This is the upper shell of the middle of a 2 m hand-launched flying-wing drone. Datum in mm: x from the centre line, y aft from the nose, z up from the belly.

- Outer surface and joint faces given: y = -7 to 696 on the centre line; y = 308 to 657 and 39 thick at the panel joints, x = ±373.
- A belly shell closes it from below at z = 54.
- Two sleeves, 11 and 13 in diameter, lie along x at y = 405 and 480, z = 54, out to x = ±366.
- Lids rest at z = 66 (y = 127 to 600) and at z = 76 behind that.
- A motor mount 54 wide stands in the tail.
- Bays open through the shell under the lids: one for battery pack, payload and electronics, up to 120 wide (y = 137 to 580), and a small one each side (x = ±125 to ±179, y = 310 to 377).
- Magnets 8 in diameter and 2 thick, flush with the seats, hold the lids.
- Near each panel joint stand a plywood rib 3 thick (x = ±358 to ±361, y = 393 to 506), half in this shell, and a nut plate 26 x 26 x 6 on z = 54 (x = ±345, y = 428). A fin 10 thick stands in the joint from y = 446 aft.
- Each outer panel brings 35 N of lift, 247 outboard of its joint.
- A thumb pressing with 30 N must not break the skin.
- Every gram counts. Dents, dust and wet grass are normal.
- 3,000 a year.

Low mass, a curved surface and many seats in one piece point to moulded bead foam; 3,000 a year carries the mould. Solid foam would be too heavy, so the shell is hollowed from below to a 3.5 mm skin. Chordwise webs of 3.2 mm stand every 39 mm, which leaves 35.8 mm of free skin under a thumb, and they carry the sleeves.

The sleeves lie half in this shell, in beds 0.2 mm wider than they are, for glue. The belly is let in behind the leading edge and ahead of the trailing edge, so both edges stay whole where the wing gets knocked. A 4 mm land round the hollows takes the glue.

Lid seats and the motor's tub open upward and the hollows open downward, all with draft, so a two-part mould releases them. Two undriven flaps are part of the trailing edge, each on a web under a V groove.

CAD program (FreeCAD, mm):

```python
"""Upper half. The centre section with the whole of its leading and trailing edges, the flaps, the hatch seats, the side bays and the motor's tub."""

import math
import FreeCAD as App
import Part
from FreeCAD import Vector

CHORD_Z, JOINT_X, DIHEDRAL = 50, 373, 1
LEADING = [(0, -7), (20, -6), (40, -1), (60, 11), (80, 36), (100, 72), (120, 109), (150, 149), (185, 186), (235, 226), (286, 260), (373, 308),
           (500, 369), (700, 462), (830, 521), (889, 555), (927, 593), (959, 648), (984, 724), (996, 790), (1000, 834)]
TRAILING = [(0, 696), (20, 693), (35, 683), (48, 666), (60, 649), (75, 634), (97, 620), (125, 614), (158, 614), (197, 619), (280, 635), (373, 657),
            (500, 693), (700, 751), (802, 780), (850, 795), (895, 811), (937, 828), (975, 849), (992, 858), (1000, 853)]
THICKNESS = [(0, 48), (105, 47), (195, 44), (373, 39), (800, 26), (900, 18), (960, 11), (990, 7), (1000, 4)]
TAIL_LIFT = [(0, 7), (373, 7), (800, 9), (900, 8), (960, 6), (990, 3), (1000, 1)]
CAMBER, REFLEX_FROM, THINNING, THINNING_FROM = 1.7, 0.6, 0.6, 0.35
TIP_CURL = [(0, 0), (820, 0), (860, 1), (895, 4), (930, 10), (958, 19), (980, 30), (1000, 42)]
DROOP, DROOP_LENGTH, TRAILING_EDGE = 26, 330, 3
POD = [(0, 7, 38, 66, 0, 8), (60, 10, 50, 82, 0, 8), (130, 15, 57, 94, 0, 8), (165, 18, 60, 99, 7, 10), (240, 25, 63, 107, 10, 12),
       (330, 32, 63, 110, 10, 14), (400, 39, 61, 109, 11, 16), (460, 46, 58, 102, 12, 19), (530, 55, 50, 86, 14, 23), (600, 60, 42, 66, 16, 27),
       (635, 60, 38, 60, 16, 28), (665, 60, 33, 54, 10, 23), (682, 58, 27, 48, 5, 16), (693, 55, 21, 41, 3, 12)]
BELLY = [(0, 11), (60, 15), (130, 21), (240, 30), (400, 35.5), (500, 34), (600, 21), (696, 2)]  # y, depth under the wing
BELLY_SHOULDER, BELLY_FOOT = 65, 125
CENTRE_STATIONS = [0, 14, 27, 39, 50, 60, 70, 81, 93, 107, 124, 145, 172, 205, 245, 290, 335, 380]
DRAFT, GLUE, SEAM = 2, 0.1, 0.4
SKIN, LAND, WALL, WEB = 3.5, 4, 4, 3.2
WEB_PITCH = 39
CENTRE_WEBS = range(100, 350, WEB_PITCH)
FLANK, FLANK_Z = (66, CENTRE_WEBS[0] + WEB / 2, 492, 600), 58  # beside the hatch's tail the pod's flank is steep: the coring stops at this height there, so that the skin fills
SEAT_Z = 66
TAIL_Y = 600
TAIL_SEAT_Z = 76
HATCH = [(22, 127, 40), (64, 163, 12), (82, 166, 20), (99, 183, 6), (109, 290, 750), (103, 390, 750), (89, 497, 60), (56, TAIL_Y, 2)]
SIDE_HATCH = [(95, 287, 2), (197, 326, 14), (193, 396, 14), (95, 387, 2)]
BAY = [(33, 137, 2), (60, 180, 30), (60, 490, 60), (36, 580, 10)]
NOSE_RELIEF, NOSE_RELIEF_Z = (-36, 36, 108, 150, 4), 61  # in the nose room's roof: the pack goes in under it, nose first
SIDE_BAY = [(125, 310, 5), (179, 333, 5), (179, 377, 5), (125, 376, 5)]
STEP_Z = 27
SIDE_FLOOR_Z = 40
NOTCH_Z = 58
NOTCH_Y = 365
MAGNET_D, MAGNET_H = 8, 2
HATCH_MAGNETS, SIDE_MAGNETS, FAIRING_MAGNETS = [(66, 530)], [(116, 345), (187, 358)], [(42, 630)]
HATCH_TONGUE = (-11, 11, 117, 135, 3)
DOWEL_AT, DOWEL_D, DOWEL_H = (44, 612), 7, 6  # the fairing's two moulded dowels
LEAD_PORTS = [(-66, 163), (20, 130), (82, 166)]  # where the video unit's leads enter the hatch's seam
SPLIT_Z = 54
LOWER_HALF = [(46, 47, 14), (98, 120, 60), (160, 190, 200), (235, 246, 200), (385, 331, 12), (385, 574, 12), (108, 515, 12), (62, 594, 12)]
FRONT_Y = 405
FRONT_D = 10
REAR_Y = 480
REAR_D = 12
SLEEVE_WALL = 0.5
PLY = 3
PLY_PLAY = 0.2
RIB_FRONT = 393
RIB_BACK = 506
RIB_HEIGHT = 19
CENTRE_RIB_X = 358
TONGUE_Y = 428
TONGUE_WIDTH = 20
LOCK_X = 345
NUT_PLATE, NUT_PLATE_T = 26, 6
M4_FLANGE = 15
JOG, JOG_Y, FIN_Y, FIN_T = 6, 345, 446, 10
FLAP_HINGE = ((119, 533), (366, 584.5))
HINGE_GAP = 0.7
END_GAP = 2
FLAP_GROOVE, FLAP_GROOVE_DRAFT, FLAP_SLIT = -3, 8, 3.5
THRUST_Z = 91
MOTOR_Y = 655
THRUST_TILT, HUB_Y = 5, 722  # the drive is tilted about the propeller's hub, so that its thrust passes 10 mm from the centre of gravity
OUTLET_R = 23
MOUNT_W = 54
MOUNT_Z = 61
MOUNT_BACK = 656
TUBES = [(FRONT_Y, FRONT_D), (REAR_Y, REAR_D)]
tan = lambda degrees: math.tan(math.radians(degrees))


def look_up(rows, at, column=1):
    """A smooth curve through a table's rows, which never overshoots them."""
    at = min(max(at, rows[0][0]), rows[-1][0])
    k = min(sum(r[0] <= at for r in rows), len(rows) - 1) - 1
    rate = lambda i: (rows[i + 1][column] - rows[i][column]) / (rows[i + 1][0] - rows[i][0])

    def slope(i):
        p, q = rate(max(i - 1, 0)), rate(min(i, len(rows) - 2))
        return 2 * p * q / (p + q) if p * q > 0 else 0

    h = rows[k + 1][0] - rows[k][0]
    t = (at - rows[k][0]) / h
    return (1 + 2 * t) * (1 - t) ** 2 * rows[k][column] + t * (1 - t) ** 2 * h * slope(k) + t * t * (3 - 2 * t) * rows[k + 1][column] + t * t * (t - 1) * h * slope(k + 1)


def whole(half):
    """A symmetric outline from its port half."""
    return half + [(-x, y, r) for x, y, r in half[::-1]]


def oblong(x0, x1, y0, y1, radius=0):
    return [(x0, y0, radius), (x1, y0, radius), (x1, y1, radius), (x0, y1, radius)]


def outline(corners, grow=0, z=0):
    """A closed wire of lines and arcs through corners (x, y, radius), moved outward by grow."""
    points = [Vector(x, y, z) for x, y, _ in corners]
    way = math.copysign(1, sum(a.cross(b).z for a, b in zip(points, points[1:] + points[:1])))
    bends = []
    for k, (here, (_, _, radius)) in enumerate(zip(points, corners)):
        a, b = (here - points[k - 1]).normalize(), (points[(k + 1) % len(points)] - here).normalize()
        here = here + Vector(a.y + b.y, -a.x - b.x, 0) * (way * grow / (1 + a.dot(b)))
        if radius:
            radius += grow * way * math.copysign(1, a.cross(b).z)
            half = math.acos(a.dot(b)) / 2
            reach = radius * math.tan(half)
            bends.append((here - a * reach, here + (b - a).normalize() * (radius * (1 / math.cos(half) - 1)), here + b * reach))
        else:
            bends.append((here,))
    edges = []
    for bend, after in zip(bends, bends[1:] + bends[:1]):
        if len(bend) > 1:
            edges.append(Part.Arc(*bend).toShape())
        edges.append(Part.LineSegment(bend[-1], after[0]).toShape())
    return Part.Wire(edges)


def drafted(corners, start, end, draft=DRAFT, grow=0, true_at=None, on=App.Placement()):
    """A prism from height start to end that widens on its way by the draft. The outline is true at start, or at true_at."""
    shift = lambda z: grow + tan(draft) * (z - (start if true_at is None else true_at)) * math.copysign(1, end - start)
    return Part.makeLoft([outline(corners, shift(z), z).transformed(on.toMatrix()) for z in (start, end)], True, True)


def peg(d, x, y, start, end):
    """The room of a round core pin that stands from height end to start, where it is d across."""
    return Part.makeCone(d / 2, d / 2 + abs(end - start) * tan(1), abs(end - start), Vector(x, y, start), Vector(0, 0, end - start))


def channel(path, width, start, end):
    """A drafted groove along a path of (x, y)."""
    path = [Vector(x, y, 0) for x, y in path]
    ways = [(b - a).normalize() for a, b in zip(path, path[1:])]
    sides = [Vector(a.y + b.y, -a.x - b.x, 0) * (width / 2 / (1 + a.dot(b))) for a, b in zip(ways[:1] + ways, ways + ways[-1:])]
    corners = [p + s for p, s in zip(path, sides)] + [p - s for p, s in zip(path[::-1], sides[::-1])]
    return drafted([(p.x, p.y, 0) for p in corners], start, end)


def both(solids):
    """Port features and their starboard images."""
    return [*solids, *(s.mirror(Vector(0, 0, 0), Vector(1, 0, 0)) for s in solids)]


def pair(spots):
    return [(side * x, y) for side in (1, -1) for x, y in spots]


def ramp(x, start, end, first, last):
    """1 on the centre line, falling to 0 between start and end, with a blend at each."""
    soft = lambda v, r: r * math.log1p(math.exp(min(v / r, 200)))
    one = lambda v: (soft(v - start, first) - soft(v - end, last)) / (end - start) if v < end + 20 * last else 1
    return 1 - one(x) - one(-x)


def chord_z(x):
    return CHORD_Z + max(abs(x) - JOINT_X, 0) * tan(DIHEDRAL) + look_up(TIP_CURL, abs(x))


def droop(y):
    return DROOP * max(1 - y / DROOP_LENGTH, 0) ** 2


def closing(d, length):
    """A quarter ellipse that rises from 0 at an edge to 1 at that length from it."""
    return math.sqrt(max(1 - max(1 - d / length, 0) ** 2, 0))


def chord_share(x, y):
    front, back = look_up(LEADING, abs(x)), look_up(TRAILING, abs(x))
    return min(max((y - front) / (back - front), 0), 1)


def mean_z(x, y):
    """Height of the section's mean line."""
    t = chord_share(x, y)
    return chord_z(x) - droop(y) + CAMBER * look_up(THICKNESS, abs(x)) * t * (1 - t) * (REFLEX_FROM - t) + look_up(TAIL_LIFT, abs(x)) * t


def skin_z(x, y, side):
    """Height of the top (side 1) or the underside (-1): a reflexed four-digit section with the pod blended in."""
    front, back, thick = (look_up(rows, abs(x)) for rows in (LEADING, TRAILING, THICKNESS))
    t = chord_share(x, y)
    half = 5 * thick * (0.2969 * t ** 0.5 - 0.126 * t - 0.3516 * t ** 2 + 0.2843 * t ** 3 - 0.1036 * t ** 4) * (1 - THINNING * (max(t - THINNING_FROM, 0) / (1 - THINNING_FROM)) ** 2)
    z = mean_z(x, y) + side * (half + TRAILING_EDGE / 2 * t ** 0.5 * (1 - thick / THICKNESS[0][1] * (1 - t)))
    ends = closing(y - front, 45) * closing(back - y, 22)
    if side < 0:
        return z - ends * look_up(BELLY, y) * ramp(x, BELLY_SHOULDER, BELLY_FOOT, 10, 10)
    rise, shoulder, foot = (look_up(POD, y, k) for k in range(1, 4))
    return z + ends * rise * ramp(x, shoulder, foot, 3.5, 7)


def spline(points):
    curve = Part.BSplineCurve()
    curve.interpolate(Points=points, Parameters=[float(k) for k in range(len(points))])
    return curve.toShape()


def aerofoil(x, count):
    front, back = look_up(LEADING, abs(x)), look_up(TRAILING, abs(x))
    ys = [front + (back - front) * (1 - math.cos(2.6 * k / count)) / (1 - math.cos(2.6)) for k in range(count + 1)]
    points = [Vector(x, y, skin_z(x, y, 1)) for y in ys[::-1]] + [Vector(x, y, skin_z(x, y, -1)) for y in ys[1:]]
    return Part.Wire([spline(points), Part.LineSegment(points[-1], points[0]).toShape()])


def centre_skin():
    return Part.makeLoft([aerofoil(x, 22) for x in [-v for v in CENTRE_STATIONS[:0:-1]] + CENTRE_STATIONS], True, False, False, 8)


def inner_skin(stations, reach):
    """The room inside the skin, from just behind the leading edge to that share of the chord where the section gets thin."""
    wires = []
    for x in stations:
        front, back = look_up(LEADING, x), look_up(TRAILING, x)
        ys = [front + 12 + (reach * (back - front) - 12) * (k / 11) ** 1.5 for k in range(12)]
        top, bottom = ([Vector(x, y, skin_z(x, y, side) - side * SKIN) for y in ys] for side in (1, -1))
        wires.append(Part.Wire([spline(top), Part.LineSegment(top[-1], bottom[-1]).toShape(), spline(bottom), Part.LineSegment(bottom[0], top[0]).toShape()]))
    return Part.makeLoft(wires, True, False, False, 8)


SPLIT_PLANE = App.Placement(Vector(0, 0, SPLIT_Z), App.Rotation())
MOUNT = App.Placement(Vector(0, 0, 0), App.Rotation(Vector(1, 0, 0), THRUST_TILT), Vector(0, HUB_Y, THRUST_Z))  # the sizes of motor and mount hold in this frame
MOTOR = MOUNT.multVec(Vector(0, MOTOR_Y, THRUST_Z))


def hinge_frame(ends, up):
    """The frame of a hinge line and its length."""
    a, b = (Vector(x, y, mean_z(x, y)) for x, y in ends)
    along = (b - a).normalize()
    normal = (up - along * up.dot(along)).normalize()
    return App.Placement(a, App.Rotation(along, normal.cross(along), normal, "XZY")), (b - a).Length


FLAP, FLAP_L = hinge_frame(FLAP_HINGE, Vector(0, 0, 1))


def magnet_seats(spots, seat=SEAT_Z):
    return [peg(MAGNET_D + GLUE, x, y, seat - MAGNET_H, seat + 1) for x, y in spots]


def hatch_seat():
    return drafted(whole(HATCH), SEAT_Z, 140, 1, SEAM / 2)


def bays():
    return [drafted(whole(BAY), STEP_Z, SEAT_Z + 2, true_at=SEAT_Z), *both([drafted(SIDE_BAY, SIDE_FLOOR_Z, SEAT_Z + 2, true_at=SEAT_Z)])]


def cells(inner, rim, webs, solid_at, caps):
    """The hollows above the glue plane: all inside the rim's land and the skin, but for the webs, the walls round outlines that stay solid, and the caps over pockets from outside."""
    block = lambda corners, margin: drafted(corners, -2, 56, 1, margin, 0, SPLIT_PLANE)
    hollow = drafted(rim, -1, 55, -1, -LAND, on=SPLIT_PLANE)
    for solid in [*(block(corners, WALL) for corners in solid_at), *caps, *(block(oblong(x, x + WEB, 60, 760), 0) for x in webs)]:
        hollow = hollow.cut(solid)
    return [cell for cell in hollow.common(inner).Solids if cell.Volume > 1000]


def centre_cells():
    solid_at = [oblong(-400, 42, 0, 700), whole(BAY), oblong(-60, 58, 30, 190), SIDE_BAY, oblong(JOINT_X - JOG, 400, 280, 600), oblong(CENTRE_RIB_X, 400, RIB_FRONT, RIB_BACK),
                oblong(CENTRE_RIB_X - NUT_PLATE, 400, TONGUE_Y - NUT_PLATE / 2, TONGUE_Y + NUT_PLATE / 2),
                oblong(-100, CENTRE_WEBS[0] - 3, 30, 205), *(oblong(x - 4, x + 4, y - 4, y + 4) for x, y in HATCH_MAGNETS + SIDE_MAGNETS)]
    caps = [*(drafted(seat, SEAT_Z - SKIN, 125, DRAFT, WALL) for seat in (whole(HATCH), SIDE_HATCH)), drafted(oblong(*FLANK), FLANK_Z, 100)]
    return Part.Compound(both(cells(inner_skin([x for x in CENTRE_STATIONS if x >= 39], 0.89), whole(LOWER_HALF), CENTRE_WEBS, solid_at, caps)))


def joint_cut(start, end):
    """What lies beyond the panel joint: the jog at the front, and the fin's slot behind."""
    x, y, far = JOINT_X - SEAM / 2, JOG_Y + SEAM / 2, JOINT_X + 30
    slot, front = JOINT_X - (FIN_T / 2 + GLUE), FIN_Y - 3.5
    return drafted([(x - JOG, 280, 0), (x - JOG, y, 0), (x, y, 0), (x, front, 0), (slot, front, 0), (slot, 690, 0), (far, 690, 0), (far, 280, 0)], start, end, DIHEDRAL,
                   true_at=CHORD_Z)


def rib_slot():
    return drafted(oblong(CENTRE_RIB_X, CENTRE_RIB_X + PLY, RIB_FRONT, RIB_BACK), SPLIT_Z + RIB_HEIGHT / 2 + GLUE, SPLIT_Z - 2, 1, GLUE)


def motor_tub():
    """The bed of the motor's mount, open to the bay in front."""
    above = Part.makeBox(400, 400, 150, Vector(-200, 450, MOUNT_Z)).transformed(MOUNT.toMatrix())
    return drafted(oblong(-MOUNT_W / 2, MOUNT_W / 2, 570, MOUNT_BACK + 10), 40, 80, 1, GLUE, SPLIT_Z).common(above)


def bed_d(d):
    return d + 2 * (SLEEVE_WALL + GLUE)


def centre_beds():
    return [Part.makeCylinder(bed_d(d) / 2, 770, Vector(-385, y, SPLIT_Z), Vector(1, 0, 0)) for y, d in TUBES]


def upper_half_form():
    flap = [drafted(oblong(FLAP_SLIT, FLAP_L + 20, -HINGE_GAP, HINGE_GAP), FLAP_GROOVE, 25, FLAP_GROOVE_DRAFT, on=FLAP), drafted(oblong(END_GAP - FLAP_SLIT, END_GAP, -3, 110), -25, 25, 1, true_at=0, on=FLAP)]
    side_bay = [drafted(SIDE_HATCH, SEAT_Z, 100, 1, SEAM / 2), drafted(oblong(50, 130, NOTCH_Y - 5, NOTCH_Y + 5), NOTCH_Z, SEAT_Z + 1)]
    tail = [drafted(oblong(-90, 90, TAIL_Y - 1, 710), TAIL_SEAT_Z, 130, 1), motor_tub(), drafted(oblong(-16, 16, MOUNT_BACK, 710), MOTOR.z - OUTLET_R, 80, 30),
            *magnet_seats(pair(FAIRING_MAGNETS), TAIL_SEAT_Z), *(peg(DOWEL_D + SEAM, x, y, TAIL_SEAT_Z - DOWEL_H - 0.5, TAIL_SEAT_Z + 1) for x, y in pair([DOWEL_AT]))]
    lead_ports = [channel([(x * 1.015, y - 5), (x * 0.7, y + 40)], 4, NOTCH_Z, 100) for x, y in LEAD_PORTS]
    upward = [hatch_seat(), *bays(), *tail, *lead_ports, *both([joint_cut(20, 100), *flap, *side_bay]), *magnet_seats(pair(HATCH_MAGNETS + SIDE_MAGNETS))]
    nut_room = [drafted(oblong(CENTRE_RIB_X - NUT_PLATE, CENTRE_RIB_X + 1, TONGUE_Y - NUT_PLATE / 2, TONGUE_Y + NUT_PLATE / 2), SPLIT_Z + NUT_PLATE_T, SPLIT_Z - 1, DRAFT, PLY_PLAY),
                peg(M4_FLANGE + 1, LOCK_X, TONGUE_Y, SPLIT_Z + NUT_PLATE_T + 4, SPLIT_Z),
                drafted(oblong(CENTRE_RIB_X + 2, 380, TONGUE_Y - TONGUE_WIDTH / 2, TONGUE_Y + TONGUE_WIDTH / 2), SPLIT_Z + SEAM, SPLIT_Z - 1, DRAFT, SEAM)]
    x0, x1, y0, y1, _ = HATCH_TONGUE
    tongue_slot = drafted(oblong(x0, x1, y0 - 2, y1 + 8), SEAT_Z + GLUE, SPLIT_Z - 1, DRAFT, SEAM)
    downward = [drafted(whole(LOWER_HALF), SPLIT_Z, -5, 1, PLY_PLAY), centre_cells(), tongue_slot, drafted(oblong(*NOSE_RELIEF), NOSE_RELIEF_Z, SPLIT_Z - 1),
                *centre_beds(), *both([rib_slot(), *nut_room])]
    return centre_skin(), upward, downward


piece, upward, downward = upper_half_form()
for pocket in [*upward, *downward]:
    piece = piece.cut(pocket)

result = piece.removeSplitter()
Part.show(result)
```
